Standing on the shelf of a lifting carrier, this part slides up and down between bronze pads and keeps the carrier upright. Heights are from the shelf's top face. The pads are 24 mm in diameter with 21 mm flat faces, in two levels 140 mm apart. With the carrier raised they touch at 45 and 185 mm, and with it lowered at 145 and 285 mm. A beam overhead comes down to 309 mm when the carrier is raised. The pads sit in a tube with a 74 mm square bore and are screwed in to meet the post. In the lowered position 1.7 kN acts fore and aft at floor level, 230 mm below the lower pads, which then press with 4.5 kN. Floor dirt and water get in. Eighty a year.

The length follows from the two ends of travel. Lowered, the upper pads reach up to 297 mm and must stay on the post; raised, the beam is at 309 mm. At 305 mm the post covers the pads by 8 mm and clears the beam by 4.

Flat pads need flat sides, so it is box tube, 60 x 60 x 6 in S235. Between its corner radii each side is flat for 42 mm, twice the pad's face, and 7 mm remains to the bore all round. The bending is greatest at the lower pads: 1.7 kN x 230 mm = 391 N m, over about 20 cm³, or 20 MPa. The 6 mm wall is there for the pads' local pressure.

The pads are adjustable, so the tube is used as rolled. It is sawn square at both ends and welded to the shelf. The tracks of the pads are left unpainted and greased.

CAD program (FreeCAD, mm):

```python
"""Guide post."""

import FreeCAD as App
import Part
from FreeCAD import Vector

POST = (60, 60, 6)  # box tubes: width, height, wall
POST_L = 305


def box_radius(section):
    return 1.5 * section[2]


def rounded_bar(w, h, radius, length):
    bar = Part.makeBox(length, w, h, Vector(0, -w / 2, -h / 2))
    return bar.makeFillet(radius, [e for e in bar.Edges if e.BoundBox.XLength > length / 2])


def box_tube(section, length):
    """Box tube along X from 0 to length."""
    w, h, wall = section
    outside = rounded_bar(w, h, box_radius(section), length)
    inside = rounded_bar(w - 2 * wall, h - 2 * wall, box_radius(section) - wall, length)
    return outside.cut(inside)


result = box_tube(POST, POST_L)
Part.show(result)
```
